Four of these hold a small motor together, pulling its rear casting through the stator against its front casting. Distances start under the head.

1. The head bears on a spring washer, 5.1 mm outside and 2.6 inside, in a notch 6.4 mm wide. The motor's mounting face is 3.4 mm above and must stay clear.
2. The shank passes 2.9 mm holes.
3. An M2.5 thread in cast aluminium begins at 47.6 mm. From the far side another screw comes as near as 53.1 mm.
4. Clamping force 400 N each. Bearing loads add at most 80 N to one screw.
5. Driven from the head's end, indoors, with light corrosion protection.
6. 80,000 a year.

The two limits in the tapped hole fix the length. At 52 mm the screw engages 4.4 mm of thread, 1.8 diameters, and stops 1.1 mm short of the screw opposite.

That is longer than standard M2.5 screws run, and 80,000 a year justify heading it specially. C10C wire is headed in two blows, the thread is rolled and the screw zinc-plated.

Even if the outside load added fully, 480 N on a stress area of 3.39 mm² is 142 MPa, modest for cold-worked steel.

Only the last 8 mm are threaded. The thread starts at 44 mm, 3.6 mm before the tapped hole, so the shank can never bottom in it. The plain shank is 2.4 mm, which leaves 0.25 mm all round in the holes.

The pan head is 5 mm across and 2.1 high, 1.3 mm below the mounting face. Its cross recess is the tapered No. 1, type H, of ISO 4757, which takes a PH1 bit. Such a bit narrows by about 0.5 mm a side for each millimetre of depth: in a recess with upright walls it would bear only on the rim, and the heading punch would draw badly. Each arm of the cross narrows from 2.7 by 0.6 mm at the top to 1.0 by 0.4 at the floor, 1.7 mm down, where the bit's point has room. That leaves 0.8 mm of metal between the floor and the edge of the shank. The program draws the cross plainly; the punch takes its inner corners and point from the standard.

The part in CadQuery (millimetres):

```python
"""Tie screw. Longer than the standard's M2.5 screws, and so headed for this motor."""

import cadquery as cq

TIE_M = 2.5
TIE_L = 52


def turned(points):
    """A solid of revolution about Z through (radius, z) points."""
    return cq.Workplane("XZ").polyline(points).close().revolve(360, (0, 0, 0), (0, 1, 0))


PAN_HEADS = {2: (4, 1.6), 2.5: (5, 2.1), 3: (5.6, 2.4)}  # ISO 7045: across, high
TIE_SHANK, TIE_THREAD, TIE_RECESS = 2.4, 8, 1.7
RECESS_TOP, RECESS_FLOOR = (2.7, 0.6), (1, 0.4)  # ISO 4757, H1: length and width of the cross's arms; inner corners and point are the standard's


def tie_head():
    d, k = PAN_HEADS[TIE_M]
    return [(0, k), (0.31 * d, k), (0.4 * d, 0.86 * k), (0.47 * d, 0.66 * k), (d / 2, 0.45 * k), (d / 2, 0.1), (d / 2 - 0.1, 0), (TIE_SHANK / 2, 0)]


r, start, top = TIE_M / 2, TIE_THREAD - TIE_L, PAN_HEADS[TIE_M][1]
part = turned([*tie_head(), (TIE_SHANK / 2, start), (r, start), (r, 0.3 - TIE_L), (r - 0.3, -TIE_L), (0, -TIE_L)])

# Two tapered slots make the cross
slot = (
    cq.Workplane("XY", origin=(0, 0, top - TIE_RECESS))
    .rect(*RECESS_FLOOR)
    .workplane(offset=TIE_RECESS)
    .rect(*RECESS_TOP)
    .loft(ruled=True)
)
for turn in (0, 90):
    part = part.cut(slot.rotate((0, 0, 0), (0, 0, 1), turn))

result = part
```
